A gearmotor inside a sealed box drives a belt pulley out in the sea. Design the shaft that joins them; 400 a year.

Datum: the gearmotor's front face, distances outward along the axis.

- Motor shaft: 8 mm with a 0.5 mm flat, from 4 to 16 mm. A collar on the motor ends at 2 mm.
- Bearing 6900, 10 x 22 x 6: from 26 to 32 mm, fitted to the shaft from the pulley end.
- Twin-lip seal 10 x 19 x 7: from 33.5 to 40.5 mm.
- Pulley, 8 mm bore with a 1 mm flat: from 42.5 to 65 mm, belt centre at 50 mm.

The housing's bore is 22 mm as far as the bearing, and a side plate stands at 70 mm. Speed is 50 rpm, torque 1.5 N m, 4 N m at peak. The belt then pulls 280 N sideways.

Salt water reaches the outer half, so the shaft is 316 stainless, turned from bar.

The inner end is a socket 16 mm across, bored 8 mm and 15 mm deep, which slips over the motor's shaft. An M4 set screw bears on the flat. The 4 mm wall gives it thread, and the socket still clears the housing.

A 13 mm shoulder stops the bearing on a ground seat of 10.005 mm, a light press fit. The seal's land beyond it is 9.9 mm, so the bearing passes over without scratching it. The land is ground and hard chromed, because the lips would wear a groove in bare 316.

The pulley seat is 7.97 mm with a flat along its full length; peak torque gives about 0.9 x 4,000 / 4³ = 56 MPa of shear there. The belt pulls 21 mm outside the bearing's middle and bends the 10 mm seat to 280 x 21 / 98 = 60 MPa. The steel bears both.

The part in FreeCAD (millimetres):

```python
"""Drive shaft. Runs in the gearhead and in one bearing, which the housing centres to each other; the pulley overhangs.
Z points outward along the axis, and the gearmotor's front face is at Z = 136."""

import FreeCAD as App
import Part
from FreeCAD import Vector

SHAFT_GRIP = 0.005
LAND_UNDER = 0.1
TRACK_Y = 173
TRACK_WIDTH = 26
BELT_WIDTH = 12
BELT_Y = TRACK_Y + (TRACK_WIDTH - BELT_WIDTH) / 2
LANE = (BELT_Y - 0.5, BELT_Y + BELT_WIDTH + 0.5)
AXLE_D = 10
JOURNAL_D = 8
FLAT = 1
PULLEY_Y = LANE[0] - 1
PULLEY_END = 201
DRIVE_BEARING_Y = 162
SOCKET_Y, SOCKET_D, GRUB_Y = 139, 16, 145
DRIVE_SEAT_D, DRIVE_LAND_D, DRIVE_STEP_Y, PULLEY_SEAT_D = AXLE_D + SHAFT_GRIP, AXLE_D - LAND_UNDER, DRIVE_BEARING_Y + 6, JOURNAL_D - 0.03
DRIVE_SHAFT = [(SOCKET_D - 1, SOCKET_Y), (SOCKET_D, SOCKET_Y + 0.5), (SOCKET_D, DRIVE_BEARING_Y - 2), (13, DRIVE_BEARING_Y - 0.5), (13, DRIVE_BEARING_Y),
               (DRIVE_SEAT_D, DRIVE_BEARING_Y), (DRIVE_SEAT_D, DRIVE_STEP_Y), (DRIVE_LAND_D, DRIVE_STEP_Y + 0.3), (DRIVE_LAND_D, PULLEY_Y - 1.2),
               (DRIVE_LAND_D - 0.9, PULLEY_Y), (PULLEY_SEAT_D, PULLEY_Y), (PULLEY_SEAT_D, PULLEY_END - 0.5), (PULLEY_SEAT_D - 1, PULLEY_END)]
SOCKET_DEPTH = 15


def half_section(points):
    """The face of a turned piece, from diameters and heights."""
    corners = [Vector(d / 2, 0, z) for d, z in points]
    return Part.Face(Part.makePolygon(corners + corners[:1]))


def solid_section(points):
    return half_section([(0, points[0][1]), *points, (0, points[-1][1])])


part = solid_section(DRIVE_SHAFT).revolve(Vector(0, 0, 0), Vector(0, 0, 1), 360)
socket = Part.makeCylinder(JOURNAL_D / 2, SOCKET_DEPTH, Vector(0, 0, SOCKET_Y))
flat = Part.makeBox(JOURNAL_D, JOURNAL_D, PULLEY_END - PULLEY_Y, Vector(-JOURNAL_D / 2, JOURNAL_D / 2 - FLAT, PULLEY_Y))
grub = Part.makeCylinder(2, SOCKET_D, Vector(0, 0, GRUB_Y), Vector(0, 1, 0))  # M4
part = part.cut(socket).cut(flat).cut(grub)

result = part.removeSplitter()
Part.show(result)
```
